- The handle by which a user opens a glass door against a 20 N magnetic catch.
- The door is 5 mm toughened glass. Measured from its hinge axis, the catch acts at 263.5 mm.
- Two 6 mm holes in the glass, 142.5 and 322.5 mm from the axis and 24 mm above the pane's lower edge. The closing edge is at 357.5 mm.
- Spacers hold the grip 6 mm in front of the glass. M4 screws come through from inside and reach 4.2 mm beyond the spacers.
- The face toward the user should be smooth and easy to wipe.
- Gloved hands, xylene vapour, cleaning agents.
- 300 needed a year.

Pulled at its middle, the grip needs 20 × 263.5 / 232.5 = 23 N, which any metal bar bears. What sets its thickness is the wish for a smooth front: the screws must end in blind threads.

Each M4 thread is 5.3 mm deep, for 4.2 mm of screw. Its drill goes 6.4 mm deep, and a flat 140° point adds 0.6 mm. In a bar 8 mm thick that leaves 1.0 mm at the front; a 6 mm bar would be drilled through.

The bar is 243 mm long, so a hand can take it anywhere along most of the door, and ends 3.5 mm short of the closing edge. It is 30 mm high with corners of 11 mm radius. I mill it from aluminium plate, taped down so that no clamp is in the cutter's way, and anodise it black. Left square, the edges round its front and back could cut a glove, so both have a chamfer of 0.5 mm; the bar is turned over to mill the second one.

The model, in CadQuery:

```python
"""Door grip. The origin is the middle of its back, 232.5 mm from the hinge axis and 24 mm above the pane's lower edge; z points to the user."""

import math
import cadquery as cq

GRIP_L = 243
GRIP_H = 30
GRIP_T = 8
GRIP_EDGE = 0.5  # chamfer round front and back: a square edge could cut a glove
GRIP_PITCH = 180
CARBIDE_POINT = 140  # degrees: this drill's flat point leaves a wall behind the grip's blind holes

GRIP_SCREWS = [(-GRIP_PITCH / 2, 0), (GRIP_PITCH / 2, 0)]


def tapped(size, depth, drill, drill_depth, tip=118):
    """A blind thread at its major diameter, with its tap drill, which ends in the drill's point."""
    point = drill / 2 / math.tan(math.radians(tip / 2))
    return (
        cq.Workplane("XZ")
        .polyline(
            [
                (0, 0),
                (size / 2, 0),
                (size / 2, depth),
                (drill / 2, depth),
                (drill / 2, drill_depth),
                (0, drill_depth + point),
            ]
        )
        .close()
        .revolve(360, (0, 0, 0), (0, 1, 0))
    )


part = (
    cq.Workplane("XY")
    .box(GRIP_L, GRIP_H, GRIP_T, centered=(True, True, False))
    .edges("|Z")
    .fillet(11)
    .faces("|Z")  # back and front
    .edges()
    .chamfer(GRIP_EDGE)
)

screw_hole = tapped(4, 5.3, 3.3, 6.4, tip=CARBIDE_POINT)
for x, y in GRIP_SCREWS:
    part = part.cut(screw_hole.translate((x, y, 0)))

result = part
```
